A toy tank's two track drives lie back to back in one closed case made of two identical pieces, and we need 100,000 of that piece a year. Measured from the output axis and outward from the joint face, 2 mm gear pins stand at 15 and 29 mm and reach 14 mm deep; the motor's shaft is at 41.2 mm, 2.9 mm off the line, with the face of its 24.2 x 18.3 mm can at 8.5 mm and an 8 mm boss standing 2 mm inward from it; the wheels are 20.8, 21.8 and 25.8 mm across, the last and its pinion ending 10.6 mm deep and the other gears by 6.3; a 7.8 mm nylon hub runs out to 19 mm at 133 rpm under about 20 N; and a 0.4 mm divider sheet lies in the joint. The case is screwed with 2.6 mm screws to hull posts 14 and 57 mm from the output axis, 23 and 17 mm out, whose tops are 1 mm below the shafts' plane.

For two identical pieces to close on each other, each has two clearance holes on one side of the shafts' line and two pilot holes mirrored on the other. Turned over, holes meet pilots. The 2 mm ears are centred on the shafts' plane, so either piece sits on the posts, and their slots are open outward.

I mould it in ABS, parted at the joint face, with 1.5 mm side walls. Only the last wheel and its pinion need depth, so a 27.2 mm round pocket and a small one beside it go down to 10.9 mm; the rest of the floor stays at 6.6. The hub runs directly in an 8.1 mm bore about 7 mm long: 20 N / (7.8 × 7.1) = 0.4 MPa, light enough at 133 rpm to save a bearing.

The motor's cup is 12 mm deep. Its innermost 3 mm is 0.08 under the can's size and grips it; the rest is a lead-in. A rebate 0.2 deep takes half the divider.

The model, in build123d:

```python
"""Gearbox half. Used twice: the second is turned over, so that its clearance holes meet the first one's pilots."""

import math
from build123d import *

WALL = 1.5
DRAFT = 1.0
CORNER_R, WHEEL_CORNER_R, ROOT_R = WALL / 2, 0.6, 0.4  # inside corners: of the case and the motor's cup; of the last wheel's pocket; at the root of the output boss
BOSS_D = 5.5
PILOT_D = 2.08
CLEAR_D = 2.9
MODULE = 0.5
STAGES = [(10, 40), (14, 42), (10, 50)]
CENTRES = [MODULE * (small + large) / 2 for small, large in STAGES]
LAYERS = [(0.25, 3.25), (3.5, 6.3), (6.6, 10.6)]  # where each stage's wheel lies along the axes
GEAR_PIN_D = 2
SECOND_U, FIRST_U = -CENTRES[2], -CENTRES[2] - CENTRES[1]  # from the output axis
CASE_FACE, CASE_HALF, CASE_HALF_MOTOR = 8.5, 15.4, 17.2
MOTOR_SWING = 13.5
MOTOR_U, MOTOR_V = FIRST_U - CENTRES[0] * math.cos(math.radians(MOTOR_SWING)), CENTRES[0] * math.sin(math.radians(MOTOR_SWING))
CASE_SCREWS = [(-22.5, 12.5), (-55.5, 8)]
CASE_EARS = [(-14, 23), (-57, 17)]  # along and across the hull
DIVIDER_T = 0.4
EAR_T = 2
MOTOR_280 = (24.2, 18.3, 30.8, 6, 3.5, 8, 8, 2)
FRONT = Plane.XZ


def slope(degrees):
    return math.tan(math.radians(degrees))


def rect(u0, v0, u1, v1, corner=0):
    if not corner:
        return [(u0, v0), (u1, v0), (u1, v1), (u0, v1)]
    return [(u0 + corner, v0), (u1 - corner, v0), (u1, v0 + corner), (u1, v1 - corner), (u1 - corner, v1), (u0 + corner, v1), (u0, v1 - corner), (u0, v0 + corner)]


def centred(u, v, wide, long, corner=0):
    return rect(u - wide / 2, v - long / 2, u + wide / 2, v + long / 2, corner)


def inset(outline, by):
    """The outline with every side moved inward."""
    sides = list(zip(outline, outline[1:] + outline[:1]))
    hand = math.copysign(1, sum(a[0] * b[1] - a[1] * b[0] for a, b in sides))
    normals = [(hand * (a[1] - b[1]) / math.dist(a, b), hand * (b[0] - a[0]) / math.dist(a, b)) for a, b in sides]
    mitres = [(m[0] + n[0], m[1] + n[1], 1 + m[0] * n[0] + m[1] * n[1]) for m, n in zip(normals[-1:] + normals, normals)]
    return [(u + by * du / k, v + by * dv / k) for (u, v), (du, dv, k) in zip(outline, mitres)]


def facet_loft(*rings):
    """A loft with flat faces through rings of corners."""
    walls = [[a[k - 1], a[k], b[k], b[k - 1]] for a, b in zip(rings, rings[1:]) for k in range(len(a))]
    return Solid(Shell([Face(Wire.make_polygon(corners)) for corners in (rings[0], rings[-1], *walls)])).fix()


def tiers(outline, steps, plane=Plane.XY):
    """The outline extruded through steps of (height, inset)."""
    return facet_loft(*[[plane.from_local_coords((u, v, h)) for u, v in inset(outline, by)] for h, by in steps])


def prism(outline, start, end, draft=DRAFT, plane=Plane.XY):
    """An extrusion that narrows toward its end."""
    return tiers(outline, [(start, 0), (end, abs(end - start) * slope(draft))], plane)


def cone(u, v, start, end, d_start, d_end, plane=Plane.XY):
    foot = Plane(plane.from_local_coords((u, v, start)), x_dir=plane.x_dir, z_dir=plane.z_dir * math.copysign(1, end - start))
    return Solid.make_cylinder(d_start / 2, abs(end - start), foot) if d_start == d_end else Solid.make_cone(d_start / 2, d_end / 2, abs(end - start), foot)


def rod(u, v, start, end, d, plane=Plane.XY):
    return cone(u, v, start, end, d, d, plane)


def post(u, v, root, tip, d=BOSS_D, plane=Plane.XY, draft=0.6):
    """A drafted boss or core pin, d across at its tip."""
    return cone(u, v, root, tip, d + 2 * abs(tip - root) * slope(draft), d, plane)


def pilot(u, v, mouth, end, plane=Plane.XY):
    """A cored hole for a thread-forming screw."""
    return cone(u, v, mouth, end, PILOT_D, PILOT_D - 2 * abs(end - mouth) * slope(0.55), plane)


def cut(*solids):
    add(list(solids), mode=Mode.SUBTRACT)


def sharp_edges(shape, least=25):
    """Where two faces meet at more than so many degrees: the inside corners, and the outside ones."""
    sides, inside, outside = {}, ShapeList(), ShapeList()
    for face in shape.faces():
        for edge in face.edges():
            sides.setdefault(edge, []).append(face)
    for edge, faces in sides.items():
        if len(faces) == 2:
            one, other = (face.normal_at(edge @ 0.5) for face in faces)
            if one.get_angle(other) > least:
                (inside if one.cross(edge % 0.5).dot(other) > 0 else outside).append(edge)
    return inside, outside


def round_corners(builder, radius, where=lambda middle: True):
    """Fillets the inside corners that the piece has so far."""
    fillet([edge for edge in sharp_edges(builder.part)[0] if where(edge @ 0.5)], radius)


def at_height(*heights):
    return lambda middle: any(abs(middle.Z - z) < 0.01 for z in heights)


def above(height):
    return lambda middle: middle.Z > height + 0.01


def rounded(room, least=25, where=lambda middle: True, radius=CORNER_R):
    """A room with round edges, which leaves round corners in the shell that it is cut from."""
    return room.solids()[0].fillet(radius, [edge for edge in sharp_edges(room, least)[1] if where(edge @ 0.5)])


def flatted(d, flats, start, end, draft=0):
    """A round with two flats that face +-y."""
    return cone(0, 0, start, end, d, d - 2 * abs(end - start) * slope(draft)).intersect(prism(centred(0, 0, 2 * d, flats), start, end, draft)).solids()[0]


def motor_cup(motor, depth, root=0.5):
    """The cup that takes a motor's can, and its bore: 3 mm of tight seat, then a lead-in."""
    d, flats = motor[:2]
    bore = [rounded(flatted(d - 0.08, flats - 0.08, 0, 3), where=at_height(0)), flatted(d + 0.4, flats + 0.4, depth + 1, 3, DRAFT), rod(0, 0, -3, 1, motor[6] + 0.1)]
    return flatted(d + 3.6, flats + 3.6, -root, depth, 0.6), bore


GEARBOX_EDGE = [(-52.6, CASE_HALF_MOTOR), (-31, CASE_HALF_MOTOR), (-28, CASE_HALF), (6.5, CASE_HALF), (CASE_HALF, 6.5)]
DIVIDER_EDGE = [(-51.8, CASE_HALF_MOTOR - 0.8), (-31.5, CASE_HALF_MOTOR - 0.8), (-26, 9), (-21.5, 9), (-18.2, 4)]
GEARBOX_PLAN, DIVIDER_PLAN = [[(u, -v) for u, v in edge] + edge[::-1] for edge in (GEARBOX_EDGE, DIVIDER_EDGE)]

floor, pocket = LAYERS[2][0], LAYERS[2][1] + 0.3
cup, cup_bore = motor_cup(MOTOR_280, 12)
seat = Pos(MOTOR_U, MOTOR_V, CASE_FACE) * Rot(0, 0, 90)
with BuildPart() as case:
    add([prism(GEARBOX_PLAN, 0, CASE_FACE), post(0, 0, 1, pocket + 1.6, 30), post(SECOND_U, 0, 1, pocket + 1.6, 10.4), cup.moved(seat)])
    add([post(0, 0, pocket, 18, 11.4), post(SECOND_U, 0, pocket, 15.4, 4.8), post(FIRST_U, 0, floor, 15.4, 4.8)])
    round_corners(case, ROOT_R, lambda middle: middle.Z > pocket + 1 and middle.X > -7 and abs(middle.Y) < 7)
    cut(rounded(prism(inset(GEARBOX_PLAN, 1.5), 0, floor), where=above(0)), rounded(post(0, 0, 0, pocket, 27.2), where=above(0), radius=WHEEL_CORNER_R),
        post(SECOND_U, 0, 0, pocket, 7.4), *[s.moved(seat) for s in cup_bore])
    for u, v in CASE_SCREWS:
        add([post(u, way * v, *((0, CASE_FACE) if u < -52 else (CASE_FACE, 0)), 5.2) for way in (1, -1)] + [prism(rect(u, way * v - 0.8, -52, way * v + 0.8), 0, CASE_FACE) for way in (1, -1) if u < -52])
        cut(post(u, v, 0, CASE_FACE + 1, CLEAR_D - 0.1), pilot(u, -v, 0, CASE_FACE + 1))
    for u, out in CASE_EARS:  # flat ears, slotted for the screws to the tub
        inward, root = (-51.7, 0) if u < -52 else (u + 5, pocket + 1)
        half = EAR_T / 2 + (out - root) * slope(0.55)
        add(prism(rect(u - 4.5, -half, inward, half), root, out + 4, 0.55))
        cut(prism(centred(u, 0, CLEAR_D + 0.16, 4), out + 4.5, out), rod(u, out, -2, 2, CLEAR_D, FRONT))
    cut(prism(inset(DIVIDER_PLAN, -0.1), 0, DIVIDER_T / 2, 0), post(0, 0, 0, 18, 8.08), *[post(u, 0, 0, 14.2, GEAR_PIN_D - 0.03, draft=0.55) for u in (FIRST_U, SECOND_U)])

result = case.part
```
